The upper half of a model tank car's tank, seen from all sides and touched by fingers. Sizes are in mm from the tank's axis at mid-length, with x across, y along and z up.

- A trough closes the tank below. Its edges lie at z −1.2, with an inner rebate 23.9 wide down to z −2.4.
- End caps seat on the end faces at y ±63.4; their rings, of radius 11.05, enter by 1.5.
- A dome plugs in from above at the centre: 9.6 across, with two keys 1.2 wide that reach 11 across along y.
- A platform's brackets, cut to radius 12.3, rest on the crown at y ±15.2.
- Along each side runs a 0.5 wire handrail at x ±13.35, z 3.3. It needs support along its length. Its ends turn inward at y ±0.9 and reach x ±10.5.
- 20,000 a year.

The platform's brackets set the outside radius at 12.3 mm and the end caps' rings set the inside. At 11.1 mm inside, the rings have 0.05 mm for cement and the wall is an even 1.2 mm. HIPS moulds well at that thickness and takes solvent cement.

Below the axis the inner faces run straight down, so the core can draw out. There the wall ends in a tongue 0.8 mm thick, which enters the trough's rebate and locates the two halves.

Six forked lugs on each side, 20 mm apart, carry the handrail. Their 0.6 mm jaws open outward, so the wire is laid in from the side and the mould's side slides can form them. Holes of 0.6 mm take the wire's ends.

The dome's hole has 0.2 mm of play and repeats the two keys, so the dome cannot turn.

CAD program (CadQuery, mm):

```python
"""Tank shell."""

import cadquery as cq

GLUE_GAP = 0.1
SOCKET_PLAY = 2 * GLUE_GAP
FRAME_L = 140  # a 40 foot car
TANK_R = 12.3
WALL = 1.2
RIM_R = 12.6
RIM_BACK = 63.4
BELLY_R = 13.1
SEAM_Z = -1.2
TONGUE_X, TONGUE_Z = 11.9, -2.4
WIRE_D = 0.5
WIRE_SLOT = 0.6
RAIL_X = 13.35
RAIL_Z = 3.3
RAIL_END_Y = 0.9
LUG_PITCH = 20
LUG_COUNT = 6
LUG_T = 1
SPIGOT_D = 9.6
KEY_W = 1.2
KEY_OUT = 0.7


def both_sides(points):
    """An outline that is symmetric about x = 0, from its right half."""
    return [*points, *((-x, y) for x, y in reversed(points) if x)]


def tank_room():
    """The hollow of the tank shell, open below and at both ends."""
    r = TANK_R - WALL
    return (
        cq.Workplane("XZ")
        .moveTo(-r, 0)
        .threePointArc((0, r), (r, 0))
        .lineTo(r, -RIM_R)
        .lineTo(-r, -RIM_R)
        .close()
        .extrude(FRAME_L, both=True)
    )


def spigot_outline(play=0):
    """The dome's spigot with its two keys."""
    return (
        cq.Sketch()
        .circle((SPIGOT_D + play) / 2)
        .rect(KEY_W + play, SPIGOT_D + 2 * KEY_OUT + play)
        .clean()
    )


# Upper barrel, with a tongue that enters the tank bottom
belly = (
    cq.Workplane("XZ")
    .polyline(both_sides([(BELLY_R, -BELLY_R), (BELLY_R, SEAM_Z), (TONGUE_X, SEAM_Z), (TONGUE_X, TONGUE_Z)]))
    .close()
    .extrude(FRAME_L, both=True)
)
shell = cq.Workplane("XZ").circle(TANK_R).extrude(RIM_BACK, both=True).cut(belly)

# Forked handrail lugs along both sides; their jaws are thick enough to fill
root, floor, jaw = TANK_R - WALL, RAIL_X - WIRE_D / 2, WIRE_SLOT / 2
lug = [(root, -1.6), (RAIL_X + 0.3, -1), (RAIL_X + 0.3, -jaw), (floor, -jaw), (floor, jaw), (RAIL_X + 0.8, jaw), (RAIL_X + 0.8, 1), (root, 1.2)]
lugs = (
    cq.Workplane("XZ")
    .polyline([(x, RAIL_Z + z) for x, z in lug])
    .close()
    .extrude(LUG_T / 2, both=True)
    .mirror("YZ", union=True)
)
for k in range(LUG_COUNT):
    shell = shell.union(lugs.translate((0, (k - (LUG_COUNT - 1) / 2) * LUG_PITCH, 0)))
shell = shell.cut(tank_room())

# Holes for the dome and the handrails' ends
dome_hole = cq.Workplane("XY").placeSketch(spigot_outline(SOCKET_PLAY)).extrude(RIM_R)
rail_holes = (
    cq.Workplane("YZ")
    .pushPoints([(-RAIL_END_Y, RAIL_Z), (RAIL_END_Y, RAIL_Z)])
    .circle(WIRE_SLOT / 2)
    .extrude(RIM_R, both=True)
)
result = shell.cut(dome_hole).cut(rail_holes)
```
